An exhaust reed in a vacuum pump opens some 72 times a second and needs a backing that limits its lift. The reed is spring steel, 0.2 mm thick, and may be bent to about 300 MPa. It lies on a flat face, held by two M4 screws 24 mm apart. From the point midway between the screws, its three fingers cover 12 mm ports centred 26 mm away, at −16, 0 and 16 mm across; their round tips end at 33.4 mm and span 46.8 mm. Each finger should lift about 3 mm over its port. The chest round the reed is 56 mm wide, runs from −9 to 41 mm along the fingers and is 33 mm deep. Hot oil covers everything. Build rate: 3,000 pumps a year, one backing in each.

The reed's stress depends on the curve it rolls onto, so that curve comes first. A radius of 67 mm on the reed's side gives 193,000 × 0.2 / (2 × 67) = 290 MPa. The curve starts 6 mm from the screws and turns through 18°. Over the ports, 20 mm further on, it has risen 67 − √(67² − 20²) = 3.1 mm.

A straight 7 mm end carries the stop to 33.4 mm, level with the finger tips, and its 47 mm width backs all three fingers.

It is cut from 2 mm DC01 sheet, ten times the reed's thickness, and bent to the radius. Tumbling takes off the burrs that would mark the reed, and the steel is blackened. Two 4.5 mm holes let the reed's own screws clamp it.

CAD program (CadQuery, mm):

```python
"""Reed stop."""

import math
import cadquery as cq


def polar(r, angle):
    return r * math.cos(math.radians(angle)), r * math.sin(math.radians(angle))


REED_YS = (-12, 12)
REED_ROOT = 11
STOP_T = 2
STOP_W = 47
STOP_FLAT = 6
STOP_L = 7
STOP_R, STOP_ANGLE = 65, 18
REED_HOLE_D = 4.5


def bend(r, angle, leg=0):
    """A point of the side profile: round the bend by angle, then out along the flat leg."""
    y, z = polar(r, angle - 90)
    dy, dz = polar(leg, angle)
    return STOP_FLAT + y + dy, STOP_R + STOP_T + z + dz


outer, inner = STOP_R + STOP_T, STOP_R

part = (
    cq.Workplane("YZ")
    .moveTo(-REED_ROOT / 2, 0)
    .lineTo(STOP_FLAT, 0)
    .threePointArc(bend(outer, STOP_ANGLE / 2), bend(outer, STOP_ANGLE))
    .lineTo(*bend(outer, STOP_ANGLE, STOP_L))
    .lineTo(*bend(inner, STOP_ANGLE, STOP_L))
    .lineTo(*bend(inner, STOP_ANGLE))
    .threePointArc(bend(inner, STOP_ANGLE / 2), (STOP_FLAT, STOP_T))
    .lineTo(-REED_ROOT / 2, STOP_T)
    .close()
    .extrude(STOP_W / 2, both=True)
)

reed_holes = (
    cq.Workplane("XY")
    .pushPoints([(y, 0) for y in REED_YS])
    .circle(REED_HOLE_D / 2)
    .extrude(STOP_T)
)

result = part.cut(reed_holes)
```
